Inside the root of a multicopter's plug-in boom sits a bonded metal piece that takes the forces of two hand screws. Datum: the screws' common vertical axis, where it crosses the boom's axis.

The boom is an octagonal tube, 25 by 36 mm outside with 7 mm facets and a 1.5 mm wall. It ends 24.5 mm behind the datum. In line with the datum it has a 6 mm hole above and below for the screws, and a 2 mm hole in each side for the glue. The socket's floor is 26 mm behind the datum and its mouth 20 mm in front.

From above comes an M5 screw that pulls up with 0.7 kN; its end lies 8.5 mm over the boom's axis. From below, an M5 screw with a flat 3.4 mm point pushes with 1.4 kN, 14 mm under the axis.

The floor has an opening 14 mm wide, from 18 mm below the axis to 11 above. Use it to keep an upside-down boom from going home. A 14 mm wire bundle passes through. 900 a year.

Two screws load the piece at one place, while the tube needs support along the whole socket. So it is 46 mm long with 1.5 mm walls, and has a web 12 mm thick only at the screws. It is milled from 6061-T6 and anodised against galling in the thread.

A 17 mm bore through the web passes the wires. It leaves 7.9 mm of M5 thread above. Below, a 5.2 mm seat receives the lower point, with 5.5 mm of metal behind it. The point presses with 1,400 N / 9.1 mm² = 154 MPa, under the alloy's yield of about 275.

The outside is 0.1 mm a side under the tube's bore, for epoxy. A 1.5 mm flange stops on the tube's end and then on the socket's floor, so metal meets metal there.

A key 6 mm wide and 3 mm long stands out behind, 16.3 mm below the axis. Upright, it enters the floor's opening; upside down, it meets solid floor and holds the boom 3 mm out.

The model, in FreeCAD:

```python
"""Root insert. z runs out along the boom from the wing screws' axis, y is up. It backs the tube for the socket's whole depth, and its key keeps a boom that is upside down from going home.

It is pushed in dry until its flange meets the tube. PTFE plugs then shut thread and seat, and the epoxy is injected through the boom's two side holes."""

import math
import FreeCAD as App
import Part
from FreeCAD import Vector

M5 = 5
BOND_GAP = 0.1  # a side, for epoxy
LEAD_IN = 0.4
TUBE_W, TUBE_H, TUBE_FACET, TUBE_R = 25, 36, 7, 3
TUBE_WALL = 1.5
HUB_R = 120
SLEEVE_H = 41
SLEEVE_L = 50
KEEL_H = 4.5
SOCKET_DEPTH = 46
LOCK_R = 150  # hub centre to wing screws
WING_SHANK = 12
JACK_GAP = 1  # under the lower wing screw's shoulder when its point bears
JACK_SEAT_D = 5.2
INSERT_FLANGE_T, INSERT_FLANGE_IN, INSERT_WALL, INSERT_WEB, INSERT_BORE, INSERT_R = 1.5, 0.2, 1.5, 12, 17, 5
KEY_W, KEY_T, KEY_L, KEY_Y = 6, 2, 3, -16.3
SOCKET_MOUTH = HUB_R + SLEEVE_L
SOCKET_FLOOR = SOCKET_MOUTH - SOCKET_DEPTH
KEEL_Z = SLEEVE_H / 2 + KEEL_H
JACK_SEAT_Z = KEEL_Z + JACK_GAP - WING_SHANK
INSERT_H = TUBE_H / 2 - TUBE_WALL - BOND_GAP
INSERT_BACK = SOCKET_FLOOR - LOCK_R


def mirrored(half):
    """An outline from its right half."""
    return [*half, *((-x, y) for x, y in reversed(half))]


def octagon_corners(w, h, facet):
    return mirrored([(w / 2 - facet, -h / 2), (w / 2, facet - h / 2), (w / 2, h / 2 - facet), (w / 2 - facet, h / 2)])


def grown_corners(w, h, facet, grow):
    return octagon_corners(w + 2 * grow, h + 2 * grow, facet + grow * (2 - math.sqrt(2)))


def tube_corners(grow=0.0):
    return grown_corners(TUBE_W, TUBE_H, TUBE_FACET, grow)


def outline(corners, radius):
    """A polygon with rounded corners."""
    points = [Vector(x, y, 0) for x, y in corners]
    arcs = []
    for i, p in enumerate(points):
        a = (points[i - 1] - p).normalize()
        b = (points[(i + 1) % len(points)] - p).normalize()
        half_angle = a.getAngle(b) / 2
        setback = radius / math.tan(half_angle)
        middle = (a + b).normalize() * (radius / math.sin(half_angle) - radius)
        arcs.append((p + a * setback, p + middle, p + b * setback))
    edges = []
    for i, arc in enumerate(arcs):
        edges.append(Part.LineSegment(arcs[i - 1][2], arc[0]).toShape())
        edges.append(Part.Arc(*arc).toShape())
    return Part.Face(Part.Wire(edges))


def tube_section(grow=0.0, radius=TUBE_R):
    return outline(tube_corners(grow), radius)


def plug_section():
    return tube_section(-TUBE_WALL - BOND_GAP)


def insert_pocket():
    return tube_section(-TUBE_WALL - BOND_GAP - INSERT_WALL, INSERT_R)


def prism(section, z, height):
    """A section extruded upward from z."""
    return section.translated(Vector(0, 0, z)).extrude(Vector(0, 0, height))


body = prism(plug_section(), INSERT_BACK, SOCKET_DEPTH)
top = INSERT_BACK + SOCKET_DEPTH
body = body.makeChamfer(LEAD_IN, [e for e in body.Edges if e.BoundBox.ZMin > top - 0.01])

flange = prism(tube_section(-INSERT_FLANGE_IN), INSERT_BACK, INSERT_FLANGE_T)
body = body.fuse(flange).removeSplitter()
key = Part.makeBox(KEY_W, KEY_T, KEY_L, Vector(-KEY_W / 2, KEY_Y - KEY_T / 2, INSERT_BACK - KEY_L))
body = body.fuse(key).removeSplitter()

for z in (INSERT_WEB / 2, -INSERT_WEB / 2 - SOCKET_DEPTH):
    body = body.cut(prism(insert_pocket(), z, SOCKET_DEPTH))
body = body.cut(Part.makeCylinder(INSERT_BORE / 2, SOCKET_DEPTH, Vector(0, 0, INSERT_BACK)))
body = body.cut(Part.makeCylinder(M5 / 2, INSERT_H, Vector(0, INSERT_H, 0), Vector(0, -1, 0)))
body = body.cut(Part.makeCylinder(JACK_SEAT_D / 2, INSERT_H - JACK_SEAT_Z, Vector(0, -INSERT_H, 0), Vector(0, 1, 0)))

result = body.removeSplitter()
Part.show(result)
```
